- Carries the three servos that move an android's eyebrows and forehead, between the two side plates of its head.
- Datum: a frame that leans back with the forehead; x out of the face, y left, z up the forehead, mm.
- Servos: case 29 × 13, two screw holes 35 apart, the case's middle 8 mm from the output axis. Axes along x at (y, z) = (15, 0), (−15, 0) and (−8, 17). The cases lie toward +y, −y and +y.
- Horn faces are at x = 0, and the tabs' undersides 15 mm behind them.
- Side plates: inner faces at y = ±30, with M3 screws from outside at x = −32 and −41, z = 18.5. The plates' front edges lie behind x = −20, and below z = 9 behind x = −35.5, as the brow servos' cases reach 20 mm behind their tabs and pass in front of them there. No spanner gets in between.
- Each horn can push 34 N along z.
- Six a year; dry.

Three parallel servos at one depth want one flat face, and the side plates want two ears at right angles to it. So the bridge is a single 2 mm aluminium sheet, laser-cut and folded back twice.

The face lies at x = −15, under the tabs. Its lower part spreads to y = ±44 to take both brow servos end to end; the forehead servo sits above them, with 3.5 mm of sheet between the windows. M2 servo screws go into threads tapped in the sheet, five turns each.

The ears stand only beside the upper part, from z = 10 to 27. The wide part ends at 8.5, and the 1.5 mm step between them lets each bend form without tearing the edge. Inside radius is 2 mm.

Two millimetres is too thin for good M3 threads, and nothing can hold a nut in there. Each ear gets two 4.2 mm holes for clinch nuts.

CAD program (CadQuery, mm):

```python
"""Brow bridge."""

import cadquery as cq

# Mini servo
LONG, WIDE, OFFSET, PITCH, HOLE, FACE = 29, 13, 8, 35, 2, 15
WINDOW_PLAY = 0.25
CLINCH_HOLE = 4.2
FRAME_Y, PLATE_T = 30, 2
BROW_SERVOS = {"left brow": (15, 0, 1), "right brow": (-15, 0, -1), "forehead": (-8, 17, 1)}  # y, z, the way case and horn point
BRIDGE_WIDE, BRIDGE_Z, BRIDGE_EAR, BRIDGE_HOLES = 44, (-9.5, 8, 10, 27), -46, (-32, -41)


def bridge_face():
    """The brow bridge's face below its bends, with the neck that joins it to them."""
    low, top, ear_low, _ = BRIDGE_Z
    neck_wide = 2 * (FRAME_Y - 2 * PLATE_T - 1)
    front = cq.Workplane("YZ", origin=(-FACE, 0, 0))
    plate = (
        front.center(0, (low + top + 0.5) / 2)
        .rect(2 * BRIDGE_WIDE, top + 0.5 - low)
        .extrude(-PLATE_T)
        .edges("|X")
        .fillet(2)
    )
    neck = front.center(0, (top + ear_low) / 2).rect(neck_wide, ear_low - top).extrude(-PLATE_T)
    return plate.union(neck)


def bridge_strap():
    """The bent strap: the upper face, its two quarter bends and the ears."""
    _, _, low, high = BRIDGE_Z
    long = -FACE - BRIDGE_EAR
    base = cq.Workplane("XY", origin=(BRIDGE_EAR, 0, low))
    outside = (
        base.box(long, 2 * FRAME_Y, high - low, centered=(False, True, False))
        .edges("|Z and >X")
        .fillet(2 * PLATE_T)
    )
    inside = (
        base.box(long - PLATE_T, 2 * (FRAME_Y - PLATE_T), high - low, centered=(False, True, False))
        .edges("|Z and >X")
        .fillet(PLATE_T)
    )
    strap = outside.cut(inside).edges("|Y and <X").fillet(2)
    holes = (
        cq.Workplane("XZ")
        .pushPoints([(x, (low + high) / 2) for x in BRIDGE_HOLES])
        .circle(CLINCH_HOLE / 2)
        .extrude(FRAME_Y + 1, both=True)
    )
    return strap.cut(holes)


def make_brow_bridge():
    """Carries the three servos of brows and forehead; its ears are screwed between the side plates."""
    bridge = bridge_strap().union(bridge_face())
    for y, z, way in BROW_SERVOS.values():
        seat = cq.Workplane("YZ", origin=(-FACE, y + way * OFFSET, z))
        window = (
            seat.rect(LONG + 2 * WINDOW_PLAY, WIDE + 2 * WINDOW_PLAY)
            .extrude(-PLATE_T)
            .edges("|X")
            .fillet(0.5)
        )
        holes = seat.pushPoints([(-PITCH / 2, 0), (PITCH / 2, 0)]).circle(HOLE / 2).extrude(-PLATE_T)
        bridge = bridge.cut(window).cut(holes)
    return bridge


result = make_brow_bridge()
```
